Four covers a year are needed for the battery on the outer side of a powered prosthetic knee, to shield it from knocks and press it onto its base, and they must come off without unplugging the battery. With the housing's face as datum, the base's edge is 92.2 × 166.2 mm and lies 4 to 5.6 mm out, the battery (76 × 106 × 37 mm) ends 44.6 mm out, with foam pads 3 mm thick to be squeezed by a third, and four M3 threads in the base's front and back edges lie 10.5 mm out. The battery's lead leaves toward the back through a rubber grommet with a 12 mm neck, 16 mm out, which a tongue on the base, 11.4 mm wide, shuts in from the housing's side; that lead and a thin sensor cable running down the outside need holding, and nothing but wires may stand further out than the knee's angle sensor, at 52.5 mm. Just above the cover's front half, the outrigger, an arm that carries the knee's outer bearing, is screwed to the housing; the gusset along its slanted underside is 9.5 mm wide at the housing and ends 10.3 mm out, and the cover must clear it.

The cover is a deep, thin box with slots and cable loops. At four a year I print it in PA12 powder, which needs no mould and no supports under the loops.

The walls are 1.6 mm thick and the outer edges are rounded to 6 mm. The face is 48.2 mm out from the housing, so its inside stands 2 mm off the battery and squeezes the 3 mm pads by a third.

The grommet's hole runs out to the open edge as a 12 mm slot. Once the cable ties are cut, the cover therefore slides off the grommet, and the lead stays plugged in.

Three small bridges take cable ties: two on the face for the sensor cable, and one below the grommet, so that a tug on the lead doesn't reach the battery. They stand 3 mm high, which is still inside the limit. Toward the top the face curves inward, which narrows the 2 mm to about 0.7 mm at the battery's upper edge; the pads sit below the curve.

CAD program (build123d, mm):

```python
"""Battery cover. It slides off the grommet, which comes out with the battery.
The origin is on the knee's axis, with x to the back and y up; the housing's face is at z = -15, and outward is -z."""

import math
from build123d import *

def polar(start, length, angle, across=0):
    """The point that lies length along, and across to the left of, the heading angle."""
    c, s = math.cos(math.radians(angle)), math.sin(math.radians(angle))
    return (start[0] + length * c - across * s, start[1] + length * s + across * c)


def turned(point, angle):
    return polar((0, 0), point[0], angle, point[1])


FLIP = Rot(180, 0, 0)
CLEARANCE = {2.5: 2.9, 3: 3.4, 4: 4.5, 5: 5.5, 6: 6.6}
OUTER_FACE = -15
BEAM_TOP, BEAM_BOTTOM, BEAM_NOSE, BEAM_NOSE_R, BEAM_HEEL, BEAM_BACK = 4, -31, -41, 4, -12, 22
GUSSET_R = 9.525
PACK_OUTLINE = [(-45, -13, 7), (-42, -166, 10), (6, -166, 10), (28, -164, -10), (34, -144, 10), (34, -44, 10), (-14, -24, -10)]
PACK_BACK = -19
PACK_FACE = -63.2
PACK_WALL = 1.6
PACK_EDGE_R = 6
PACK_TAPER_Y, PACK_TAPER = -72, 9
PACK_SCREW_Z, PACK_SCREWS = -25.5, [(-52, -112, -1), (-52, -144, -1), (44, -60, 1), (44, -139, 1)]  # x, y, side
GROMMET_AT = (44, -104, -31)
GROMMET_HOLE = 12
LEAD_TIE_AT = (44, -124, -53)
LEAD_TIE_HEADING = 45
TIE_BRIDGES = [(-22, -78), (-22, -126)]


def tangent(a, b):
    """Ends and outward heading of the straight from circle a to circle b, going anticlockwise; a negative radius is a hollow."""
    heading = math.degrees(math.atan2(b[1] - a[1], b[0] - a[0]) - math.acos((a[2] - b[2]) / math.dist(a[:2], b[:2])))
    return polar(a, a[2], heading), polar(b, b[2], heading), heading


def straights(circles):
    return [tangent(a, b) for a, b in zip(circles, [*circles[1:], circles[0]])]


def wrap(*circles):
    """The outline of a string drawn anticlockwise round circles (x, y, radius)."""
    runs = straights(circles)
    with BuildSketch() as sketch:
        with BuildLine():
            for circle, before, after in zip(circles, [runs[-1], *runs], runs):
                if circle[2]:
                    sweep_angle = (after[2] - before[2]) % 360 - 360 * (circle[2] < 0)
                    ThreePointArc(before[1], polar(circle, circle[2], before[2] + sweep_angle / 2), after[0])
                Line(after[0], after[1])
        make_face()
    return sketch.sketch


def layer(sketch, z0, z1, mode=Mode.ADD):
    extrude(Pos(0, 0, z0) * sketch, amount=z1 - z0, dir=(0, 0, 1), mode=mode)


def places(points, z, facing=Rot(0, 0, 0)):
    return [Pos(*point[:2], z) * facing for point in points]


def drilled(d, depth):
    Cylinder(d / 2, depth, align=(Align.CENTER, Align.CENTER, Align.MAX), mode=Mode.SUBTRACT)


BEAM_CIRCLES = [(BEAM_NOSE, BEAM_TOP - BEAM_NOSE_R, BEAM_NOSE_R), (BEAM_HEEL, BEAM_BOTTOM + 5, 5), (BEAM_BACK - 4, BEAM_BOTTOM + 4, 4)]
GUSSET_START, GUSSET_END, GUSSET_HEADING = tangent(*BEAM_CIRCLES[:2])


def pack_outline(inset=0):
    return wrap(*[(x, y, r - inset) for x, y, r in PACK_OUTLINE])


def pack_body(inset):
    face = PACK_FACE + inset
    with BuildPart() as body:
        layer(pack_outline(inset), PACK_FACE - 1, PACK_BACK)
        with BuildSketch(Plane.YZ):
            with BuildLine():
                TangentArc((PACK_TAPER_Y, face), (0, face + PACK_TAPER), tangent=(1, 0))
                Polyline((0, face + PACK_TAPER), (0, 0), (-200, 0), (-200, face), (PACK_TAPER_Y, face))
            make_face()
        extrude(amount=60, both=True, mode=Mode.INTERSECT)
        fillet([e for e in body.edges() if e.bounding_box().max.Z < face + PACK_TAPER and abs(e.center().Y - PACK_TAPER_Y) > 0.1], PACK_EDGE_R - inset)
    return body.part


def gusset_relief():
    """Room for the outrigger's gusset."""
    reach = GUSSET_R + 6
    with BuildSketch(Plane((*GUSSET_START, OUTER_FACE), (*turned((1, 0), GUSSET_HEADING), 0), (*turned((0, 1), GUSSET_HEADING), 0))) as sketch:
        Polygon((-5, 0), (reach, 0), (-5, reach + 5), align=None)
    return sketch.sketch


PACK_SCREW_PLACES = [Pos(x, y, PACK_SCREW_Z) * Rot(0, 90 * side, 0) for x, y, side in PACK_SCREWS]
GROMMET = Pos(*GROMMET_AT) * Rot(0, 90, 0)
LEAD_TIE = Pos(*LEAD_TIE_AT) * Rot(0, 90, 0) * Rot(0, 0, LEAD_TIE_HEADING)
GROMMET_SLOT_L = PACK_BACK - GROMMET_AT[2]

with BuildPart() as cover:
    add(pack_body(0))
    add(pack_body(PACK_WALL), mode=Mode.SUBTRACT)
    extrude(gusset_relief(), amount=42, both=True, mode=Mode.SUBTRACT)
    with Locations(*PACK_SCREW_PLACES):
        drilled(CLEARANCE[3], PACK_WALL)
    with Locations(GROMMET):
        drilled(GROMMET_HOLE, PACK_WALL)
        Box(GROMMET_SLOT_L, GROMMET_HOLE, PACK_WALL, align=(Align.MAX, Align.CENTER, Align.MAX), mode=Mode.SUBTRACT)
    with Locations(*places(TIE_BRIDGES, PACK_FACE, FLIP), LEAD_TIE):
        Box(4, 9, 3, align=(Align.CENTER, Align.CENTER, Align.MIN))
        Box(4, 4, 1.5, align=(Align.CENTER, Align.CENTER, Align.MIN), mode=Mode.SUBTRACT)

result = cover.part
```
